The column of a paint-line lift needs a closed front. Datum: the cover's outer face at y = 0, going back; x from the column's middle; z from the deck.

The casing is 300 mm wide and 1,820 mm high. In each side a vertical slot runs from y = 38 to 52, and moving arms pass through it with their front at y = 42. A rubber lip is stuck along the slot's front edge, facing the slot; its foot covers x = 135 to 145 on each side.

A collar at the bottom and a cap at the top, each 22 mm high and 297 mm wide, fill the casing's inside behind y = 1.5, save for their front corners, which are cut away at least 6 mm across and 4.5 mm deep. They have M5 threads at x = ±102, z = 11 and 1,809, and one more at x = +116 in the cap. The cap's height may be 1.5 mm out either way.

People lean on the front with 200 N. Overspray is wiped off with thinner. 150 a year.

Nearly two metres of flat sheet would drum and bow, so the folds have to supply the stiffness. I use 1.5 mm DC01, laser-cut and bent to a U. Its legs run back to the slots and end in 15 mm inward returns.

The returns do two jobs. They give the lips a flat seat just over 10 mm wide, and they roughly double the section's stiffness. A 200 N lean at mid-height makes about 90 N m, or some 36 N/mm² at the returns, and bows the cover by 1.4 mm. Under the hand, the flat sheet between the legs dishes by up to 5 mm more, which still leaves it well clear of the arms. The returns stand only 4 mm ahead of the arms, and a lean at one side edge, which also twists the cover, brings them back by about 3 mm. The steel then clears the arms by 1 mm, but the lip's 1.5 mm foot may brush them, as its blade always does.

Returns and their bends stop 24 mm short of each end, so the cover slips over collar and cap. The lower screws have 6.6 mm round holes, which fix the height. The upper three have upright slots, 9 × 6 mm, that take up the cap's error. The returns are folded first, while the press brake can still reach them.

The model, in CadQuery:

```python
"""Front cover. z = 0 is its mid-height, 910 mm above the deck."""

import cadquery as cq

CLEAR = {3: 3.4, 4: 4.5, 5: 5.5, 6: 6.6, 8: 9, 10: 11}
SKIN = 1.5  # sheet thickness
DECK_Z = 330
COL_W = 300
TOP_Z = 2150
SLOT_Y = 45
SLOT_W = 14
RETURN = 15
COVER_R = 3
COLLAR_H = 22
COVER_EDGE = 11
COVER_SCREW_X = 102
COVER_SLOT = (9, 6)
TWIN_FRONT = [COVER_SCREW_X + 14]
COL_H = TOP_Z - DECK_Z
RETURN_L = COL_H - 2 * (COLLAR_H + 2)


def cover_holes(pitch, middle, plane, twins):
    """Two holes at the collar, and slots at the cap that take up the cap's error in height."""
    return (
        cq.Workplane(plane)
        .pushPoints([(middle + v, COVER_EDGE - COL_H / 2) for v in (-pitch / 2, pitch / 2)])
        .circle(CLEAR[6] / 2)
        .extrude(SKIN, both=True)
        .pushPoints([(middle + v, COL_H / 2 - COVER_EDGE) for v in (-pitch / 2, pitch / 2, *twins)])
        .slot2D(*COVER_SLOT, angle=90)
        .extrude(SKIN, both=True)
    )


leg = SLOT_Y - SLOT_W / 2
twins = TWIN_FRONT

outside = (
    cq.Workplane("XY")
    .box(COL_W, leg, COL_H)
    .edges("|Z")
    .fillet(COVER_R + SKIN)
    .translate((0, leg / 2, 0))
)
inside = (
    cq.Workplane("XY")
    .box(COL_W - 2 * SKIN, leg - 2 * SKIN, COL_H)
    .edges("|Z")
    .fillet(COVER_R)
    .translate((0, leg / 2, 0))
)
# the open back, between the returns
opening = cq.Workplane("XY").box(COL_W - 2 * RETURN, 4 * SKIN, COL_H).translate((0, leg, 0))
# the returns stop short of the collar and the cap
ends = (
    cq.Workplane("XY")
    .pushPoints([(0, leg)])
    .box(COL_W, 2 * COVER_R + 3 * SKIN, COL_H - RETURN_L)
)

result = (
    outside.cut(inside)
    .cut(opening)
    .cut(ends.translate((0, 0, -COL_H / 2)))
    .cut(ends.translate((0, 0, COL_H / 2)))
    .cut(cover_holes(2 * COVER_SCREW_X, 0, "XZ", twins))
)
```
